We need one pin for both ends of two hydraulic cylinders on a lift truck: four per truck, 600 a year.

Along the pin, from the outer face of the first lug:
- first lug 0 to 15, hole 25;
- cylinder eye, 31 wide, bore 25.1, in a gap of 32;
- second lug 47 to 62, hole 25;
- at one of the four places, a fixed plate from 78 on, where tools come in from above.

The lugs are welded on, so the outer width can come out up to 3 mm larger. The pin must not wander sideways in either case; shims of 25 × 35 are at hand.

The larger cylinder has a 63 bore and can reach 145 bar, which is 45 kN on the pin when it pushes and 35 kN when it pulls. The eye rocks a few degrees under load. Fitters must be able to draw the pin from one side, with hand tools, in a narrow space. Dusty indoor air, occasional grease.

45 kN in double shear is the starting point. With a 24.9 mm shank the shear is 45,200 / (2 × 487) = 46 MPa. Bending between lugs and eye, taken as evenly pressed, gives about 235 MPa, and 257 MPa where the gap comes out 3 mm wider, so mild steel S235 would be past its limit. Normalised C45, with a yield point of 305 MPa, carries it. The pins are turned from bar and blackened.

The shank is 0.1 mm under the lug holes, so it goes in by hand. A head of 32 × 5 stops it on one side. On the other a standard circlip sits in a groove of 23.9 × 1.3, which keeps the pin in and comes off with pliers; a nut would need torque and more room. Beside the fixed plate, pliers with bent tips have 12 mm at the seated circlip, but only 7 mm as it passes the pin's end. This must be tried before the pins are made. If the pliers don't fit, a retaining washer DIN 6799 of size 19, pushed into a groove of 19 from above, must take the circlip's place.

The groove starts 65 mm from the head: 62 for the lugs and 3 for the welding tolerance. Shims fill what is left. The groove lies outside the lugs, where it sees neither shear nor bending. The end has a 1 mm chamfer for entry.

The model, in build123d:

```python
"""Clevis pin."""

import math
from build123d import *

CIRCLIP = {20: (19, 1.2, 2.6), 25: (23.9, 1.2, 3), 40: (37.5, 1.75, 4.4)}  # DIN 471: groove, thickness, width
LUG_T = 15
LUG_GAP = 32
CLEVIS = 25
CLEVIS_GRIP = LUG_GAP + 2 * LUG_T + 3


def path(corners, closed=False):
    """Lines through corners (u, v) or (u, v, radius)."""
    points, stops = [Vector(c[0], c[1]) for c in corners], []
    for k, (corner, p) in enumerate(zip(corners, points)):
        if len(corner) > 2 and corner[2]:
            a, b = (points[k - 1] - p).normalized(), (points[(k + 1) % len(points)] - p).normalized()
            half = math.acos(a.dot(b)) / 2
            reach = corner[2] / math.tan(half)
            stops.append([p + a * reach, p + (a + b).normalized() * (corner[2] / math.sin(half) - corner[2]), p + b * reach])
        else:
            stops.append([p])
    edges = []
    for here, then in zip(stops, stops[1:] + stops[:closed]):
        if len(here) == 3:
            edges.append(Edge.make_three_point_arc(*here))
        if (then[0] - here[-1]).length > 1e-6:
            edges.append(Edge.make_line(here[-1], then[0]))
    return Wire(edges)


def outline(plane, corners):
    area = sum(a[0] * b[1] - a[1] * b[0] for a, b in zip(corners, [*corners[1:], corners[0]]))
    return plane * Face(path(corners if area > 0 else corners[::-1], True))


def turned(corners, plane=Plane.XY, mode=Mode.ADD):
    """A profile of (radius, height), revolved about the plane's normal."""
    revolve(plane * outline(Plane.XZ, corners), Axis(plane.origin, plane.z_dir), mode=mode)


r, groove, grip = CLEVIS / 2 - 0.05, CIRCLIP[CLEVIS][0] / 2, CLEVIS_GRIP
slot = CIRCLIP[CLEVIS][1] + 0.1
with BuildPart() as pin:
    turned([(0, -5), (15, -5), (16, -4), (16, 0), (r, 0), (r, grip), (groove, grip), (groove, grip + slot), (r, grip + slot), (r, grip + 4), (r - 1, grip + 5), (0, grip + 5)])

result = pin.part
```
